On a solenoid coil, something must hold the plug's contacts in place while wires are soldered and plastic is injected round them. Datum: centre of the connector's top face; z up, x away from the valve.

- Two power blades at y = ±9: U-shaped, 5.2 wide, with tails 2.3 wide that reach down to z = -12. The winding's wires are soldered to the tails after your part is on the coil.
- A threaded insert in the centre, 5.5 diameter, from z = -9.2 to 0.8.
- An earth blade, 6.3 x 0.8, at x = -9. It already stands on the coil when your part is lowered, and its foot runs toward -x.
- The bobbin offers two pegs, 1.9 diameter and 3 high, at x = -12.1, y = ±9.8, on ledges at z = -12. The winding's surface is at -13.5.

The finished connector base round it is 30 mm square. 100,000 a year.

The contacts need insulation and exact places, so I mould the part in PA6-GF30 round the two power blades and the insert. The earth blade is already on the coil; it passes through a slot as the carrier comes down. A slot of the blade's own size, 6.3 x 0.8 mm, would jam on the blade before the carrier reached the ledges, so the slot is 6.5 x 1.0 mm, with 0.1 mm of play on each side. The moat round its top, 0.5 mm deep, has room for melt that seeps up through the play.

The top is a plate 23.5 mm square and 2.7 thick, sunk 0.3 below the connector's face. Under it, a window 5.5 mm wide runs right across and bares both tails for soldering. Two 2 mm channels divide the rest into ribs of about 2.8 and 4.3 mm; without them the blocks would be 9 mm thick and sink. The side toward the valve is open for the earth blade's foot.

Two lugs of 4 mm stand on the ledges. Their sockets, 2 mm wide and 3.5 deep, fit over the 3 mm pegs without bottoming. This keeps the underside 1.5 mm off the winding.

A boss of 8 mm leaves at least 1.1 mm of plastic round the insert. The outer walls, window and channels have 0.6 degrees of draft.

CAD program (build123d, mm):

```python
"""Terminal carrier."""

from functools import cache
from math import radians, tan
from build123d import *

BREAK = 0.5
SEAL_GAP = 1.6  # room of the O-ring between coil and body
FLUX_T = 4
FOOT_Y = 28.4
BOBBIN_Z = SEAL_GAP + FLUX_T
MOULD_DRAFT = 0.6
PEG_PITCH = 19.6
PEG_D = 2
PEG_H = 3
PEG_Z = 1.8
LUG_D = 4
LUG_H = 4.5
BASE_W = 30
BASE_TOP = 41.5
BASE_Z = 19.5
CARRIER_W, CARRIER_SUNK = 23.5, 0.3
CARRIER_T, CHANNEL_W, CHANNEL_PITCH, WINDOW_W = 3, 2, 13, 5.5  # the wire is soldered on through the window
BOSS_D, BOSS_H = 8, 0.8
BLADE_PITCH, BLADE_T, BLADE_HOLE, BLADE_BEND, BLADE_R = 18, 0.8, 1.8, 0.65, 0.8
POWER_W, POWER_H, POWER_HOLE_Z = 5.2, 10, 5.5
WING_H, WING_TOP, WING_ROOT = 2.3, 8.5, -3
TAIL_W, TAIL_END = POWER_W - 2 * (BLADE_T + BLADE_BEND), -12
EARTH_W, EARTH_H, EARTH_HOLE_Z = 6.3, 12, 8
EARTH_PLAY = 0.1  # on each side, so that the carrier slides down over the earth blade
MOAT_L, MOAT_W, MOAT_DEPTH = 8.5, 2.8, 0.8
FOOT_L, FOOT_Z = 9, FOOT_Y - BASE_TOP
INSERT_D, INSERT_THREAD = 5.5, 3
INSERT_L, INSERT_WAIST, INSERT_GROOVE = 10, 4.6, 2
INSERT_PITCH, INSERT_TAPPED, INSERT_DRILLED = 0.5, 7, 8.5  # blind, to keep the melt out
UPRIGHT = (Align.CENTER, Align.CENTER, Align.MIN)
POWER_AT = [Rot(0, 0, a) * Pos(0, (BLADE_PITCH + BLADE_T) / 2) * Rot(90, 0, 0) for a in (0, 180)]
EARTH_AT = Rot(0, 0, -90) * Pos(0, (BLADE_T - BLADE_PITCH) / 2) * Rot(90, 0, 0)
INSERT_AT = Pos(0, 0, BOSS_H - INSERT_L)
LUG_AT = [Pos(BOBBIN_Z + PEG_Z - BASE_Z, s * PEG_PITCH / 2, TAIL_END) for s in (-1, 1)]


def lean(height, angle):
    return height * tan(radians(angle))


def turned(*profile, mode=Mode.ADD):
    """Revolves a closed profile of (diameter, z) about the z axis."""
    revolve(Face(Wire.make_polygon([(d / 2, 0, z) for d, z in profile])), Axis.Z, mode=mode)


def rod(d, z0, z1, mode=Mode.ADD):
    with Locations((0, 0, z0)):
        Cylinder(d / 2, z1 - z0, align=UPRIGHT, mode=mode)


def bored(d, z0, z1):
    rod(d, z0, z1, Mode.SUBTRACT)


def make_power_terminal():
    """y runs up from the top of the base; the edges are bent toward +z, to a U."""
    with BuildPart() as blade:
        with BuildSketch(Plane.XZ.offset(-WING_TOP)) as section:
            for inset, mode in ((0, Mode.ADD), (BLADE_T, Mode.SUBTRACT)):
                with Locations((0, WING_H)):
                    RectangleRounded(POWER_W - 2 * inset, 2 * (WING_H - inset), BLADE_BEND + BLADE_T - inset, mode=mode)
            Rectangle(POWER_W, 2 * WING_H, mode=Mode.INTERSECT)
        extrude(amount=WING_TOP - WING_ROOT)
        with BuildSketch() as web:
            with Locations((0, TAIL_END)):
                Rectangle(TAIL_W, POWER_H - TAIL_END, align=(Align.CENTER, Align.MIN))
            fillet(web.vertices().group_by(Axis.Y)[-1], BLADE_R)
        extrude(amount=BLADE_T)
        with Locations((0, POWER_HOLE_Z)):
            Hole(BLADE_HOLE / 2)
    return blade.part


def make_earth_terminal():
    """y runs up from the top of the base; the foot is bent toward +z, and lies in the notch of the flux washer."""
    with BuildPart() as blade:
        with BuildSketch(Plane.YZ) as section:
            heel, instep = (FOOT_Z, 0), (FOOT_Z + BLADE_T, BLADE_T)
            Polygon(heel, (EARTH_H, 0), (EARTH_H, BLADE_T), instep, (FOOT_Z + BLADE_T, FOOT_L), (FOOT_Z, FOOT_L), align=None)
            fillet(section.vertices().sort_by_distance(instep)[0], BLADE_BEND)
            fillet(section.vertices().sort_by_distance(heel)[0], BLADE_BEND + BLADE_T)
        extrude(amount=EARTH_W / 2, both=True)
        fillet(blade.edges().filter_by(Axis.Z).group_by(Axis.Y)[-1], BLADE_R)
        with Locations((0, EARTH_HOLE_Z)):
            Hole(BLADE_HOLE / 2)
    return blade.part


def make_insert():
    with BuildPart() as bush:
        rod(INSERT_WAIST, 0, INSERT_L)
        rod(INSERT_D, 0, (INSERT_L - INSERT_GROOVE) / 2)
        rod(INSERT_D, (INSERT_L + INSERT_GROOVE) / 2, INSERT_L)
        with Locations((0, 0, INSERT_L)):
            CounterBoreHole((INSERT_THREAD - INSERT_PITCH) / 2, INSERT_THREAD / 2, INSERT_TAPPED, INSERT_DRILLED)
    return bush.part


def contacts():
    """The metal in the carrier, in its coordinates: the first three are moulded in, and the earth terminal passes a slot."""
    return [INSERT_AT * make_insert(), *[place * make_power_terminal() for place in POWER_AT], EARTH_AT * make_earth_terminal()]


@cache
def make_carrier():
    """Holds the terminals. It stands on the bobbin's pegs and ledges, clear of the winding; z = 0 is the top of the connector base."""
    metal = contacts()
    with BuildPart() as carrier:
        with BuildSketch(Plane.XY.offset(-CARRIER_SUNK)):
            RectangleRounded(CARRIER_W, CARRIER_W, BREAK)
        extrude(amount=TAIL_END + CARRIER_SUNK, taper=-MOULD_DRAFT)
        with BuildSketch(Plane.XY.offset(-CARRIER_T)):
            Rectangle(WINDOW_W, BASE_W)
            with GridLocations(CHANNEL_PITCH, 0, 2, 1):
                Rectangle(CHANNEL_W, BASE_W)
            with Locations((-CHANNEL_PITCH / 2, 0)):
                Rectangle(BASE_W / 2, MOAT_L, align=(Align.MAX, Align.CENTER))
        extrude(amount=-BASE_TOP / 2, taper=-MOULD_DRAFT, mode=Mode.SUBTRACT)
        with Locations((-BLADE_PITCH / 2, 0)):
            Box(MOAT_W, MOAT_L, 2 * MOAT_DEPTH, mode=Mode.SUBTRACT)
            Box(BLADE_T + 2 * EARTH_PLAY, EARTH_W + 2 * EARTH_PLAY, 2 * EARTH_H, mode=Mode.SUBTRACT)
        with Locations(*LUG_AT):
            Cone(LUG_D / 2, LUG_D / 2 - lean(LUG_H, MOULD_DRAFT), LUG_H, align=UPRIGHT)
            bored(PEG_D, 0, PEG_H + BREAK)
        turned((0, BOSS_H), (BOSS_D, BOSS_H), (BOSS_D, -CARRIER_T), (BOSS_D - lean(INSERT_L, 2 * MOULD_DRAFT), BOSS_H - INSERT_L), (0, BOSS_H - INSERT_L))
        bored(INSERT_THREAD, BOSS_H - INSERT_L, BOSS_H)
        add(metal, mode=Mode.SUBTRACT)
    return carrier.part


result = make_carrier()
```
